- Supports the free end of a reducer's hollow input sleeve, next to the gear that drives it.
- Zero is the end face of the reducer's fixed case; distances run toward the gear.
- Case: Ø128 bore, six M4 threads, 8 mm deep, on Ø136. A turning part begins 4 mm inside the bore.
- Bearing: 6816 (80 × 100 × 10), at 45 to 55 mm. It is fixed on the sleeve, so its outer ring must be free to slide.
- The sleeve has a Ø85 shoulder just behind the bearing.
- The gear's face is at 57 mm, and the gear is 14 mm wide.
- Round everything is a Ø145 bore in the elbow casing.
- Gear load about 355 N at peak; sleeve speed about 1,460 rpm.
- Grease must get from the gears to the reducer.
- 800 robots a year, one each.

The bearing hangs 50 mm in front of the only place to bolt to, so the part is a flanged tube. The gear pulls at its middle, 14 mm beyond the bearing, so I reckon the moment from there: 355 N × 64 mm = 23 N m. That is small, and 6061-T6 carries it with little weight.

A 2 mm spigot, Ø127.96, centres the holder in the case and stops 2 mm short of the turning part. The flange is 6 mm thick and Ø144, which just enters the casing's Ø145 bore. Six M4 screws hold it.

The tube is Ø110 outside and Ø94 inside, so it clears the sleeve's Ø85 shoulder. At the gear end I bore a seat of Ø100.02, 11 mm deep. The outer ring slides in it and has 1 mm of room behind. The tube ends 2 mm from the gear.

Six Ø6 holes through the flange, between the screws, let grease pass. Seat and spigot are at opposite ends, so turning takes two clampings. In the second, the part is trued to 0.02 mm on the diameter finished in the first, which keeps seat and spigot in line.

The part in OpenSCAD (millimetres):

```openscad
/*
J4 bearing holder. Holds the reducer's input sleeve next to the J4 gear. Grease passes through its flange.

The end face of the reducer's case is at z = 178 here, and the gear lies toward -z.
*/

$fn = 192;
eps = 0.01;

CLEAR_4 = 4.5;
BEARING_6816 = [80, 100, 10];
LEAD_IN = 0.8;
PLAY = 0.04;
SLIDING_SEAT_6816 = BEARING_6816[1] + 0.02;  // G7, for outer rings that float or go in out of reach
GREASE_WAY = 6;
J4_SEAT = 188;
J4_PILOT = 148;
J4_CARRIER = 128;
SLEEVE_BEARING = 123;
J4_PILOT_END = J4_SEAT - 10;
J4_HOLDER_FACE = J4_PILOT_END - 6;

// Places its children on a bolt circle.
module bolt_circle(diameter, count, first = 0) {
    for (k = [0 : count - 1])
        rotate([0, 0, first + 360 * k / count])
            translate([diameter / 2, 0, 0])
                children();
}

module disc(diameter, start, end) {
    translate([0, 0, start])
        cylinder(d = diameter, h = end - start);
}

module hole(diameter, start, end) {
    disc(diameter, start - eps, end + eps);
}

// A bore that fits, with its lead-in.
module seat(diameter, mouth, floor, lead = LEAD_IN) {
    radius = diameter / 2;
    rotate_extrude()
        polygon([
            [0, mouth - eps],
            [radius + lead, mouth - eps],
            [radius + lead, mouth],
            [radius, mouth + lead],
            [radius, floor],
            [0, floor]
        ]);
}

module body() {
    rotate_extrude()
        polygon([
            [0, SLEEVE_BEARING],
            [110 / 2, SLEEVE_BEARING],
            [110 / 2, J4_HOLDER_FACE],
            [(J4_PILOT - 4) / 2, J4_HOLDER_FACE],
            [(J4_PILOT - 4) / 2, J4_PILOT_END],
            [(J4_CARRIER - PLAY) / 2, J4_PILOT_END],
            [(J4_CARRIER - PLAY) / 2, J4_PILOT_END + 2],
            [0, J4_PILOT_END + 2]
        ]);
}

difference() {
    body();
    hole(94, SLEEVE_BEARING, J4_SEAT);
    seat(SLIDING_SEAT_6816, SLEEVE_BEARING, SLEEVE_BEARING + BEARING_6816[2] + 1);
    bolt_circle(136, 6)
        hole(CLEAR_4, J4_HOLDER_FACE, J4_PILOT_END, $fn = 96);
    bolt_circle(118, 6, 30)
        hole(GREASE_WAY, J4_HOLDER_FACE, J4_SEAT, $fn = 96);
}
```
